This piece carries the output of a robot joint to the next link: 330 N·m at peak, 385 when the brake slips. We need 4,000 a year.

Measure from the face that meets the neighbour, z toward the gear.
- Gear: its ring, Ø109.95, seats at z = 7. Twelve M5 screws on Ø100 come from the neighbour's side.
- Neighbour: Ø150 or 151 outside, with a pilot bore Ø118, at least 8 deep. Ten M6 screws wait in it on Ø133, at ±30, 60, 90, 120 and 150°, with heads Ø11.8 and 5 high. A 4 mm dog point enters radially at 180°, z = −4.5.
- Joint housing: starts at z = 11. Its lip seal, 5 wide from z = 11.5, needs a hard Ø118 track.
- Hollow axle: Ø26.95, bonded in, with a Ø31 head.
- Motor shaft: a seal Ø42 × 4 sits round its nose, from z = 2.

The screws must stay in the neighbour when the joint comes off, and only a spanner from the side can reach them.

Every diameter shares one axis, so I turn the flange from 6061 bar and mill the rest.

The waiting screws call for keyholes: 12.2 mm eyes pass the heads, and a 10° twist brings 6.6 mm tracks under them. The rim is 4 mm thick, which leaves 7 mm up to the housing for 5 mm heads and a spanner. At 10 kN a screw and a friction of 0.15, the joint holds 10 × 10,000 × 0.15 × 0.0665 = 1,000 N·m, well over 385.

The pilot is 117.85 mm across, with a slot for the dog point, which stops the keyholes from turning back. The gear sits in a Ø110 recess. Its mouth widens at 20°, so that an O-ring slides in uncut. There are 7 mm of metal under the M5 heads.

Aluminium is too soft for a seal lip, so the track is turned to 117.4 mm, for a hard sleeve 0.3 mm thick.

CAD program (build123d, mm):

```python
"""Large output flange."""

from math import cos, radians, sin, tan
from types import SimpleNamespace
from build123d import *

JOINT_SIZES = dict(  # large, medium, small
    name=("Large", "Medium", "Small"),
    d=(151, 117, 90),
    port_z=(89.3, 65.2, 61.5),
    port_x=(86.7, 70.5, 54.2),
    blend=(9, 9, 7),
    rim_z=(142, 104, 91),  # the slanted rim, on the axis
    cap_z=(178, 129.5, 115),
    cap_tilt=(4, 5, 2.5),
    cap_round=(11, 9, 7),
    cap_wall=(2.5, 2.5, 2),
    cap_circle=(130, 98, 74),
    standoffs=({30: 12, 90: 30, 150: 50}, {45: 10, 135: 30}, {60: 12, 180: 30}),  # angle to each side of the port: length
    rim_t=(4, 3, 2.5),  # the output flange's bright edge
    gap=(7, 5.5, 4.5),  # spanner gap, under the black ring
    wall=(4, 3.7, 3.2),
    port_bore=(118, 92, 70),
    port_t=(12, 9, 7),
    bolt=(6, 4, 3),  # flange screws
    bolt_length=(16, 12, 10),
    bolt_circle=(133, 103, 78),
    bolt_spread=((30, 60, 90, 120, 150), (30, 60, 90, 120, 150), (30, 70, 110, 150)),
    keyhole=(12.2, 8.6, 6.8),
    twist=(10, 9, 10),  # from the keyhole's eye to its end
    pilot_h=(6.5, 5, 4),
    dog=((4, 3), (2.5, 2), (2, 1.5)),  # the alignment screw's point, ISO 4028: diameter, length
    web=(7, 7, 6.5),  # of the output flange
    collar=(118, 92, 66),  # the seal's track
    seal_w=(5, 4, 3),
    nose_seal=((35, 42), (25, 32), (22, 28)),  # on the motor shaft's nose: bore, outside
    gear=(32, 25, 17),  # strain wave size: the pitch circle in tenths of an inch
    gear_d=(142, 110, 80),
    gear_l=(42, 34, 26.5),
    gear_circle=(132, 102, 74),
    gear_screw=(5, 4, 3),
    gear_screw_length=(45, 35, 30),
    ring_d=(110, 85, 60),  # rigid ring gear
    ring_w=(14, 10, 6.5),
    ring_circle=(100, 77, 54),
    ring_screws=(12, 12, 8),
    ring_screw_length=(30, 25, 20),
    race=(116, 89.5, 64),  # pitch circle of the crossed rollers
    roller=(6.5, 5, 3.5),
    brim=(3.6, 3.3, 3),
    cam_l=(20, 15, 11),  # hub of the wave generator
    adapter_t=(5, 4, 4),
    shelf_t=(10, 9, 8),  # takes the gear screws
    motor_d=(100, 85, 60),
    stack=(33, 18, 10),
    winding=(6, 6, 4.5),
    stator_bore=(75, 63, 43),
    rotor_bore=(50, 40, 30),
    lead_hole=(10, 8, 8),
    journal=(40, 30, 25),
    groove=(37.5, 28.6, 23.9),  # DIN 471
    clip_t=(1.75, 1.5, 1.2),  # DIN 471
    clutch=(290, 175, 70),  # newtons on two dry facings of friction 0.3: the brake slips at 385, 180 and 60 N m on the joint, before the gear's losses
    preload=(280, 180, 100),  # newtons, more than the wave generator's thrust at peak torque
    shaft_bore=(30, 21, 19),
    axle_d=(26, 18, 16),
    axle_bore=(21, 14, 12.5),
    axle_bearing=((25, 32), (17, 23), (15, 21)),  # 6705, 6703 and 6702
    magnet_d=(56, 34, 29),  # the output's nonius ring, of 64, 32 and 32 pole pairs
    magnet_track=(24.3, 13.5, 11.2),  # radius midway between its two tracks
    disc_d=(67, 45, 40),  # the motor's code disc
    catch_r=(41, 31, 27),
    spokes=(4, 3, 4),  # of the brake star
    anchor_back=(53, 43, 43),  # how far out the brake's anchor reaches; the small one joins the wall
    post_circle=(96, 76, 67),
    board_d=(118, 102, 77),
    notch=((48, 50), (40, 40), (29, 33)),  # the wires' way past the board: from x, width
    tab_x=(57, 46.5, 34.5),  # where the port's wires are tied to the board's tab
    board_tie=((-30.5, 21, 72), (-22, 21, 50), (-18, 16.5, 68)),  # the mount to which the axle's wires are tied: x, y, and its way
    window=((15, 17), (15, 17), (10, 12)),  # in the cooling plate, for a socket's legs
    sockets=(  # on the board: x, y, and the way that each faces
        {"port power": (32, 16, 0), "motor": (34, -12, 0), "axle power": (-33, -12, 90), "port bus": (24, 27, 0), "axle bus": (-46, -12, 90), "brake": (-20, 46, 0)},
        {"port power": (23, 12, 0), "motor": (23, -12, 0), "axle power": (-28, -11, 90), "port bus": (16, 25, 0), "axle bus": (-40, -10, 90), "brake": (-17, 39, 0)},
        {"port power": (17, 10.5, 0), "motor": (18, -10.5, 0), "axle power": (-21, -11, 90), "port bus": (13.5, 21, 0), "axle bus": (-30.5, -11, 90), "brake": (-15, 29.5, 0)},
    ),
)
CAP_CROWN = 6  # the crown's radius, in housing diameters
WELL_DEPTH = 4.5
WELL_FLOOR = 2.5
BAND_T, SLIDE_T = 1.2, 0.8  # the black flat ring, and the slide ring under it
PILOT_WALL = 3
HUB_H = 3
WEAR_SLEEVE_T = 0.3
POST_ANGLE = 40
GEAR_SCREWS = 12
BEARING_W, BEARING_RING = 7, 6  # thin section bearings: width, radial height
NOSE_SEAL_W = 4
SHOULDER = 1.5
OVERHANG = 2
SPRING_H = 1
CLUTCH_H = 2
FACING_T = 0.5
CLUTCH_WASHER_T = 1
SPACER_H, STAR_T = 5, 2
CATCH_CLEAR = 0.8
SOLENOID_NOSE = 7
COOLER_T = 3
SEAT_COLLAR_T = 0.4
READER_H = 0.9
MAGNET_GAP = 0.4
AXLE_HEAD = 1.5
LEAD_IN, LEAD_IN_ANGLE = 0.5, 20  # a side, where an O-ring enters its bore
LEAD_IN_L = LEAD_IN / tan(radians(LEAD_IN_ANGLE))
PILOT_PLAY = 0.15
METRIC = {3: (0.5, 3.4, 5.5, 2.5), 4: (0.7, 4.5, 7, 3), 5: (0.8, 5.5, 8.5, 4), 6: (1, 6.6, 10, 5), 8: (1.25, 9, 13, 6), 12: (1.75, 13.5, 18, 10)}
PITCH, CLEARANCE, HEAD, KEY = ({m: row[k] for m, row in METRIC.items()} for k in range(4))


def polar(r, angle):
    return r * cos(radians(angle)), r * sin(radians(angle))


def circle_of(d, count, start=0):
    return [polar(d / 2, start + k * 360 / count) for k in range(count)]


def crown_z(s, x, y):
    return s.cap_z + x * tan(radians(s.cap_tilt)) - (x**2 + y**2) / (2 * CAP_CROWN * s.d)


def joint_size(column, shorter=0):
    """One column of JOINT_SIZES, and the stack that follows from it."""
    s = SimpleNamespace(**{key: row[column] for key, row in JOINT_SIZES.items()}, passive=bool(shorter))
    s.port_z, s.rim_z, s.cap_z = s.port_z - shorter, s.rim_z - shorter, s.cap_z - shorter
    s.mouth = 0 if s.passive else s.rim_t + s.gap
    s.band_d = s.d - 2 * BAND_T
    s.slide_d = s.band_d - 2 * SLIDE_T
    s.pitch_d = s.gear * 2.54
    s.race_z = s.web + s.ring_w + 1
    s.gear_top = s.web + s.gear_l
    s.seat = s.gear_top + s.adapter_t
    s.shelf = s.seat + s.shelf_t
    s.bearing_d = s.journal + 2 * BEARING_RING
    s.front_z = s.gear_top + SHOULDER
    s.rotor_z = s.front_z + BEARING_W + SHOULDER
    s.stack_z = s.rotor_z + OVERHANG
    s.stack_top = s.stack_z + s.stack
    s.lead_x, s.lead_y, s.lead_z = s.bearing_d / 2 + 3, s.sockets["motor"][1], s.stack_top + s.winding + 2
    s.rear_z = s.stack_top + OVERHANG + 2 * SHOULDER
    s.spacer_z = s.rear_z + BEARING_W
    s.back = s.spacer_z + SPRING_H + 2.5
    s.star_z = s.spacer_z + SPACER_H
    s.clutch_d = s.journal + 7
    s.washer_z = s.star_z + STAR_T + FACING_T
    s.clip_z = s.washer_z + CLUTCH_WASHER_T + CLUTCH_H
    s.disc_z = s.clip_z + 3
    s.shaft_top = s.disc_z + 3
    s.catch_z = s.star_z + STAR_T + CATCH_CLEAR + SOLENOID_NOSE
    s.post_z = s.shaft_top + 0.6
    s.board_z = s.post_z + COOLER_T + SEAT_COLLAR_T
    s.axle_top = s.board_z - READER_H - MAGNET_GAP
    s.nose_seal_z = s.web - 1 - NOSE_SEAL_W
    s.seal_z, s.seal_d = s.mouth + 0.5, s.gear_d + 2 * LEAD_IN
    s.wire_hole = s.axle_bore + 1
    s.tab = Vector(s.tab_x, s.sockets["port power"][1])
    s.bolt_angles = [side * a for side in (1, -1) for a in s.bolt_spread]
    s.bolts = [polar(s.bolt_circle / 2, a) for a in s.bolt_angles]
    s.gear_bolts = circle_of(s.gear_circle, GEAR_SCREWS, 15)
    s.ring_bolts = circle_of(s.ring_circle, s.ring_screws, 180 / s.ring_screws)
    s.posts = [polar(s.post_circle / 2, a) for a in (POST_ANGLE, 180 - POST_ANGLE, 180 + POST_ANGLE, -POST_ANGLE)]
    s.catch = (0, s.catch_r)
    s.wells = []
    for angle, length in {side * a % 360: n for a, n in s.standoffs.items() for side in (1, -1)}.items():
        x, y = polar(s.cap_circle / 2, angle)
        floor = round(crown_z(s, x, y) - WELL_DEPTH, 1)
        s.wells.append(SimpleNamespace(angle=angle, x=x, y=y, floor=floor, length=length, boss=floor - WELL_FLOOR - length))
    return s


LARGE, MEDIUM, SMALL = map(joint_size, range(3))
UP = (Align.CENTER, Align.CENTER, Align.MIN)
DOWN = (Align.CENTER, Align.CENTER, Align.MAX)
CUT = Mode.SUBTRACT


def half_section(*corners):
    """Half the section of a round piece. A corner is (diameter, z), (diameter, z, chamfer) or (diameter, z, radius, fillet)."""
    with BuildSketch(Plane.XZ) as section:
        Polygon(*[(d / 2, z) for d, z, *_ in corners], align=None)
        for d, z, size, *how in (corner for corner in corners if len(corner) > 2):
            (how[0] if how else chamfer)(section.vertices().sort_by_distance((d / 2, z, 0))[0], size)
    return section.sketch


def alignment_slot(s, wall):
    """In a pilot. The screw's point lies in it, clocks the flange, and locks the keyholes against turning back."""
    with BuildPart() as slot:
        with BuildSketch(Plane.XY.offset(-s.pilot_h)):
            with Locations((-s.port_bore / 2, 0)):
                SlotCenterToCenter(2 * wall, s.dog[0])
        extrude(amount=s.dog[0] + 0.3)
    return slot.part


def keyholes(s):
    """The screw heads pass the eyes; a twist brings the ends of the tracks under them."""
    with BuildSketch() as holes:
        for angle in s.bolt_angles:
            track = Edge.make_three_point_arc(*[polar(s.bolt_circle / 2, angle + s.twist * k / 2) for k in range(3)])
            SlotArc(track, CLEARANCE[s.bolt])
            with Locations(track @ 1):
                Circle(s.keyhole / 2)
    return holes.sketch


def output_flange_section(s):
    pilot, head, track, seal = s.port_bore - PILOT_PLAY, s.axle_d + 6, s.collar - 2 * WEAR_SLEEVE_T, s.nose_seal[1]
    collar_top, head_top = s.seal_z + s.seal_w + 1, AXLE_HEAD - HUB_H
    return half_section((head, -HUB_H), (pilot - 2 * PILOT_WALL, -HUB_H), (pilot - 2 * PILOT_WALL, -s.pilot_h), (pilot, -s.pilot_h, 0.5), (pilot, 0),
                        (s.d, 0, 0.3), (s.d, s.rim_t), (s.collar, s.rim_t), (s.collar, s.mouth), (track, s.mouth), (track, collar_top, 0.8),
                        (s.ring_d + 2 * LEAD_IN, collar_top), (s.ring_d, collar_top - LEAD_IN_L), (s.ring_d, s.web),
                        (s.pitch_d, s.web), (s.pitch_d - 3, s.web - 1), (seal, s.web - 1, 0.5), (seal, s.nose_seal_z), (s.axle_d + 1, s.nose_seal_z), (s.axle_d + 1, head_top, 0.4), (head, head_top))


s = LARGE

with BuildPart() as flange:
    revolve(output_flange_section(s), Axis.Z)
    extrude(keyholes(s), s.rim_t, dir=(0, 0, 1), mode=CUT)
    with Locations(*s.ring_bolts):
        Cylinder(CLEARANCE[s.gear_screw] / 2, s.web, align=UP, mode=CUT)
        Cylinder(HEAD[s.gear_screw] / 2 + 0.5, HUB_H, align=DOWN, mode=CUT)
    add(alignment_slot(s, PILOT_WALL), mode=CUT)

result = flange.part
```
